A small hoist on the boat lowers a probe. Its shaft is yours.

Measure from the middle of the frame, aft positive. Two sealed 6001 bearings (bore 12, width 8) lie between 77 and 85 on each side. The drum's hub, bored 12.05, takes a 4 mm cross pin at 60. A slip ring of the same bore sits near the fore bearing. The gearmotor's hollow output, bored 12.04, runs from 89 to 146 and takes another 4 mm pin at 138.

The cable pulls with up to 100 N at 28.5, and the torque is up to 5 N m. On the bench the shaft is passed aft through slip ring and drum with the fore bearing already on it. Afterwards it must not creep aft through that bearing. Ahead of it there is 20 of free room. Spray reaches everything. Two a year.

Every bore on the line is 12, and the shaft is threaded through them from one end, so a shoulder aft of the fore bearing would be in the way. One ahead of it would clear, but the rest would then have to be turned down from thicker bar. I use one diameter throughout: 316 bar ground to j5, which gives a push fit in the bearings and resists rust.

It runs from −88 to 146, 234 long, with 0.5 chamfers. Between the bearings 100 N bends it by 3.5 N m; on 170 mm³ that is 21 MPa. The pin hole at 60 is the weakest place: it leaves about 74 mm³ against bending and 243 against torsion, so 1.4 N m and 5 N m give 19 MPa and 21 MPa of shear, together some 40 MPa. 316 yields at about 200, so 12 is ample.

Two 4 mm cross holes, at 60 and 138, take the pins. At 5 N m each side of a pin carries 5 / 0.012 = 420 N.

Ahead of the fore bearing a groove, 11.5 across and 1.1 wide, takes a standard circlip, of stainless steel because of the spray. It stands 0.5 off the bearing, to absorb scatter in the frame, and keeps the shaft from moving aft. The only lathe work is facing, chamfers and this groove.

CAD program (OpenSCAD, mm):

```openscad
// Hoist shaft.

$fn = 96;

PLATE_T = 3;
SHAFT_D = 12;
DRIVE_PIN = [4, 30];
HOIST_HALF = 70;
BEARING = [12, 28, 8];  // 6001
BLOCK_T = 15;
BLOCK_SEAT_L = 11;
HOIST_FACE = HOIST_HALF + PLATE_T + BLOCK_T;
HOIST_SHAFT_Z = [-HOIST_FACE, HOIST_FACE + 58];
HOIST_PIN_Z = [60, HOIST_FACE + 50];
CIRCLIP_GROOVE = [11.5, 1.1];  // DIN 471 12 x 1, ahead of the fore bearing
CIRCLIP_PLAY = 0.5;  // takes up the bent frame's scatter
CIRCLIP_Z = BLOCK_SEAT_L - HOIST_FACE - BEARING[2] - CIRCLIP_PLAY;  // the groove's inner flank
CIRCLIP_FLANKS = [CIRCLIP_Z - CIRCLIP_GROOVE[1], CIRCLIP_Z];
EDGE = 0.5;  // chamfer of the shaft's ends
eps = 0.1;


module turned_shaft() {
    r = SHAFT_D / 2;
    groove_r = CIRCLIP_GROOVE[0] / 2;
    rotate_extrude()
        polygon([
            [0, HOIST_SHAFT_Z[0]],
            [r - EDGE, HOIST_SHAFT_Z[0]],
            [r, HOIST_SHAFT_Z[0] + EDGE],
            [r, CIRCLIP_FLANKS[0]],
            [groove_r, CIRCLIP_FLANKS[0]],
            [groove_r, CIRCLIP_FLANKS[1]],
            [r, CIRCLIP_FLANKS[1]],
            [r, HOIST_SHAFT_Z[1] - EDGE],
            [r - EDGE, HOIST_SHAFT_Z[1]],
            [0, HOIST_SHAFT_Z[1]]
        ]);
}


module hoist_shaft() {
    difference() {
        turned_shaft();
        for (z = HOIST_PIN_Z)
            translate([0, 0, z])
                rotate([90, 0, 0])
                    cylinder(d = DRIVE_PIN[0], h = SHAFT_D + 2 * eps, center = true);
    }
}


hoist_shaft();
```
